- Job: carries the ram and cam shaft of a bench notcher above its base.
- Datum: notch apex at bench level, y back, z up.
- Base seat: z 102, back to y 346; M16 screws at x ±52, y 236 and 326; 10 mm dowels at x ±58, y 281.
- The sheet, its top at z 108, passes underneath back to y 215.
- Ram: 102 mm wide, with a 90° vee at its back on the lines |x| + y = 120; slides 19 mm.
- Front cover: M10 at x ±63.5, z 176, 216 and 256; seat at y 51.
- Cam: 48 mm wide on a 20 mm shaft at y 74, z 363; its heel rests at y 107.
- Stroke screws land at x ±58, y 67, z 269.
- Finger guard: M6 at x ±78, y 151 and 204, z 127.
- Loads: 39 kN up at the shaft, plus a 2.1 kN m tilting couple from the ram.
- It is lifted by an M10 eye. 1,000 are needed yearly.

The sheet's corner has to pass under the head, so this is a C-shaped arm bolted down only behind y 220. Grey iron GJL-300 is sand cast on its side, with draft both ways from the middle plane and one core for guideway and fork.

The web is 60 mm thick with a curved back. Below the ears it is 118 mm deep: 39 kN x 92 mm / 139,000 mm³, plus 5.5 MPa of tension, gives 31 MPa. The throat is a 10 mm step in the sole, open to a cutter.

Two cheeks hold the vee ways, and their tops take the stroke screws. Both ears are reamed in line for the shaft. One dowel enters a round hole and the other a slot, which takes up pitch error. Oil grooves in the vee are open at the top for a can. Two M10 eye threads suit the balance of the whole machine and of the head alone.

The model, in CadQuery:

```python
"""Head."""

import cadquery as cq
from math import cos, radians, sin, tan

SIDES = (-1, 1)
DRAFT, STOCK, BLEND = 1.5, 3, 5  # of the sand castings
UP = (True, True, False)
CLEAR = {6: 6.6, 8: 9, 10: 11, 12: 13.5, 16: 17.5}
COUNTERBORE = {6: 11, 8: 14, 10: 17, 16: 26}
COVER_TAP = (10, 23)
GUARD_TAP = (6, 13)
DOWEL_SLIP = (10.03, 13)
DOWEL_SLOT = 12
DRIVE_HOLE = (2, 7)
STOP_SEAT = 12
OIL_BALL = 9.525
OIL_DEPTH = 1
PAD_Z = 102
BODY_HALF = 78
BACK = 346
HEAD_SCREWS = [(s * 52, y) for s in SIDES for y in (236, 326)]
DOWELS = [(s * 58, 281) for s in SIDES]
WEB_HALF, EAR_HALF, EAR_R, EAR_ROOT, FORK_HALF = 30, 47, 28, 25, 24.2
FOOT_Z, FOOT_FRONT, SCREW_SEAT = 141, 133, 130
THROAT_Y, THROAT_Z, THROAT_R = 220, 112, 8  # the corner of a full notch reaches y = 215
COLUMN_Y, EAR_BACK = 101, 128
SPINE, THROAT = [(341, 130), (258, 306), (112, 389)], [(112, 172), (141, 164), (141, 130)]  # outline of the web
CHEEK_HALF, CHEEK_Y, CHEEK_BACK, CHEEK_Z, STOP_Z = 75, 51, 93, (163, 272), 269
SHAFT_Y, SHAFT_Z, SHAFT_SCREW_X = 74, 363, -37
EYES, EYE_SEAT, EYE_TAP = [(0, 145, 372), (0, 195, 345)], 26, (10, 20)  # for a DIN 580 M10 eye over the machine's and the head's balance
PLATE_AT = (190, 237)
PLATE_PINS = (39, 23)
BORE = 20
CAM_D = 70
THROW = 11
PHASE = 10
PIN_Y = 67
STOP_X = 58
RAM_HALF = 51
RAM_FRONT = 47
RAM_TOP = 287
VEE = 120
WAY_Z = (161, 297)
OIL_Z = 178
OIL_VEE_X = 44
COVER_Z = 216
COVER_X = 63.5
COVER_PITCH = 40
COVER_SCREWS = [(s * COVER_X, COVER_Z + k * COVER_PITCH) for s in SIDES for k in (-1, 0, 1)]
GUARD_SCREWS = [(151, 127), (204, 127)]


def cam_centre(pull):
    """Y and Z of the cam drum with the lever pulled so many degrees."""
    return SHAFT_Y - THROW * sin(radians(PHASE + pull)), SHAFT_Z + THROW * cos(radians(PHASE + pull))


CAM_Y, CAM_Z = cam_centre(0)
FORK_BACK = CAM_Y + CAM_D / 2  # the raised lever rests here, on the heel of the cam


def both_sides(half):
    """The corners of a symmetric outline from those of its right half."""
    return half + [(-x, y) for x, y in reversed(half) if abs(x) > 1e-6]


PLATE_HOLES = [(PLATE_AT[0] + i * PLATE_PINS[0] / 2, PLATE_AT[1] + k * PLATE_PINS[1] / 2) for i in SIDES for k in SIDES]
GUIDEWAY = [(RAM_HALF + 2, RAM_FRONT - 10), (RAM_HALF + 2, VEE - RAM_HALF - 2), (FORK_HALF, VEE - FORK_HALF), (FORK_HALF, FORK_BACK)]


def outline(corners, through=None):
    """A side profile in the plane x = 0, closed by a line or by an arc through a point."""
    points = [cq.Vector(0, y, z) for y, z in corners]
    if through is None:
        return cq.Wire.makePolygon(points, close=True)
    arc = cq.Edge.makeThreePointArc(points[-1], cq.Vector(0, *through), points[0])
    return cq.Wire.assembleEdges([*cq.Wire.makePolygon(points).Edges(), arc])


def rounded(profile, radius, *corners):
    """A side profile with these corners rounded."""
    vertices = [v for v in profile.Vertices() if any(abs(v.Y - y) + abs(v.Z - z) < 1e-3 for y, z in corners)]
    return profile.fillet2D(radius, vertices)


def box_corners(x0, x1, y0, y1):
    return [(x0, y0), (x1, y0), (x1, y1), (x0, y1)]


def hole(plane, origin, points, d, depth):
    """Cutters for round holes, along the plane's normal."""
    return cq.Workplane(plane, origin=origin).pushPoints(points).circle(d / 2).extrude(depth)


def within(edges, *spans):
    """The edges whose middles lie within these spans of |x|, y and z."""
    return [e for e in edges if all(low <= abs(v) <= high for v, (low, high) in zip(e.positionAt(0.5).toTuple(), spans))]


def drafted(profile, half, edge, draft=DRAFT):
    """A side profile drawn out both ways from the parting plane x = 0, its rims rounded."""
    rim = profile.offset2D(-half * tan(radians(draft)), "intersection")[0].translate(cq.Vector(half, 0, 0))
    lump = cq.Workplane(obj=cq.Solid.makeLoft([profile, rim]))
    return lump.faces(">X").edges().fillet(edge).mirror("YZ", union=True)


def oil_groove(length):
    """Up from the origin, in a face that looks toward -Y."""
    r = OIL_BALL / 2
    k = r * cos(radians(45))
    return (
        cq.Workplane("XZ")
        .moveTo(0, -r)
        .threePointArc((k, -k), (r, 0))
        .lineTo(r, length)
        .threePointArc((k, length + k), (0, length + r))
        .close()
        .revolve(360, (0, 0, 0), (0, 1, 0))
        .translate((0, OIL_DEPTH - r, 0))
    )


def head_casting():
    """The head without its guideway, with stock on the sole and on the cheeks' fronts."""
    crown = SHAFT_Z + EAR_R
    web = outline([SPINE[-1], *THROAT, SPINE[0]], through=SPINE[1])
    ears = outline(
        [(SHAFT_Y, SHAFT_Z - EAR_R), (COLUMN_Y, SHAFT_Z - EAR_R), (COLUMN_Y, RAM_TOP + 5),
         (SHAFT_Y + 5, CHEEK_Z[1] - 10), (EAR_BACK, CHEEK_Z[1] - 40), (EAR_BACK, crown), (SHAFT_Y, crown)],
        through=(SHAFT_Y - EAR_R, SHAFT_Z),
    )
    ears = rounded(ears, EAR_ROOT, (COLUMN_Y, SHAFT_Z - EAR_R), (COLUMN_Y, RAM_TOP + 5), (EAR_BACK, crown))
    sole = PAD_Z - STOCK - 2
    foot = outline([(FOOT_FRONT, THROAT_Z), (THROAT_Y, THROAT_Z), (THROAT_Y, sole), (BACK + 1, sole), (BACK + 1, FOOT_Z), (FOOT_FRONT, FOOT_Z)])
    foot = rounded(foot, THROAT_R, (THROAT_Y, THROAT_Z))

    # the cheeks run back into the web at 45 degrees
    wedge = cq.Workplane("XY").polyline(both_sides([(CHEEK_HALF + CHEEK_BACK, 0), (0, CHEEK_HALF + CHEEK_BACK)])).close().extrude(crown)
    head = (
        drafted(outline(box_corners(CHEEK_Y - STOCK - 2, FOOT_FRONT + 10, *CHEEK_Z)), CHEEK_HALF, 3)
        .intersect(wedge)
        .union(drafted(ears, EAR_HALF, 3))
        .union(drafted(web, WEB_HALF, 4))
        .union(drafted(foot, BODY_HALF, 3))
    )
    for spans in (
        ((WEB_HALF - 1, WEB_HALF + 1), (THROAT_Y, BACK - 20), (FOOT_Z - 2, FOOT_Z)),
        ((WEB_HALF - 1, WEB_HALF + 1), (EAR_BACK - 2, EAR_BACK), (RAM_TOP, SHAFT_Z)),
    ):
        head = head.newObject(within(head.edges().vals(), *spans)).fillet(BLEND)
    return head


head = (
    head_casting()
    .cut(cq.Workplane("XY").box(4 * BODY_HALF, 2 * BACK + 20, PAD_Z, centered=UP))
    .cut(cq.Workplane("XY").box(2 * BODY_HALF + 10, 2 * CHEEK_Y, RAM_TOP, centered=UP))
    .cut(cq.Workplane("XY", origin=(0, 0, FOOT_Z)).polyline(both_sides(GUIDEWAY)).close().extrude(WAY_Z[1] - FOOT_Z))
    .cut(cq.Workplane("XY").box(2 * FORK_HALF, 2 * FORK_BACK, SHAFT_Z + 2 * EAR_R, centered=UP))
)

head = (
    head
    .cut(hole("XY", (0, 0, SCREW_SEAT), HEAD_SCREWS, CLEAR[16], PAD_Z - SCREW_SEAT))
    .cut(hole("XY", (0, 0, SCREW_SEAT), HEAD_SCREWS, COUNTERBORE[16], FOOT_Z - SCREW_SEAT))
    .cut(hole("XY", (0, 0, PAD_Z), DOWELS[:1], *DOWEL_SLIP))
)
# a slot takes up the error in the dowels' pitch
head = head.cut(
    cq.Workplane("XY", origin=(0, 0, PAD_Z)).pushPoints(DOWELS[1:]).slot2D(DOWEL_SLOT, DOWEL_SLIP[0]).extrude(DOWEL_SLIP[1])
)

for s in SIDES:
    head = head.cut(
        oil_groove(CHEEK_Z[1] - OIL_Z)
        .rotate((0, 0, 0), (0, 0, 1), -45 * s)
        .translate((s * OIL_VEE_X, VEE - OIL_VEE_X, OIL_Z))
    )

for eye in EYES:
    head = head.cut(hole("XY", eye, [(0, 0)], EYE_TAP[0], -EYE_TAP[1]))
    head = head.cut(hole("XY", eye, [(0, 0)], EYE_SEAT, EYE_SEAT))

# seats for the stroke screws
head = head.cut(hole("XY", (0, 0, STOP_Z), [(s * STOP_X, PIN_Y) for s in SIDES], STOP_SEAT, 5))

head = (
    head
    .cut(hole("XZ", (0, CHEEK_Y, 0), COVER_SCREWS, COVER_TAP[0], -COVER_TAP[1]))
    .cut(hole("XZ", (0, SHAFT_Y - EAR_R, 0), [(SHAFT_SCREW_X, SHAFT_Z)], 8, -EAR_R))
    .cut(cq.Workplane("YZ").center(SHAFT_Y, SHAFT_Z).circle(BORE / 2).extrude(BODY_HALF, both=True))
    .cut(hole("YZ", (-WEB_HALF, 0, 0), PLATE_HOLES, *DRIVE_HOLE))
)
for s in SIDES:
    head = head.cut(hole("YZ", (s * BODY_HALF, 0, 0), GUARD_SCREWS, GUARD_TAP[0], -s * GUARD_TAP[1]))

result = head
```
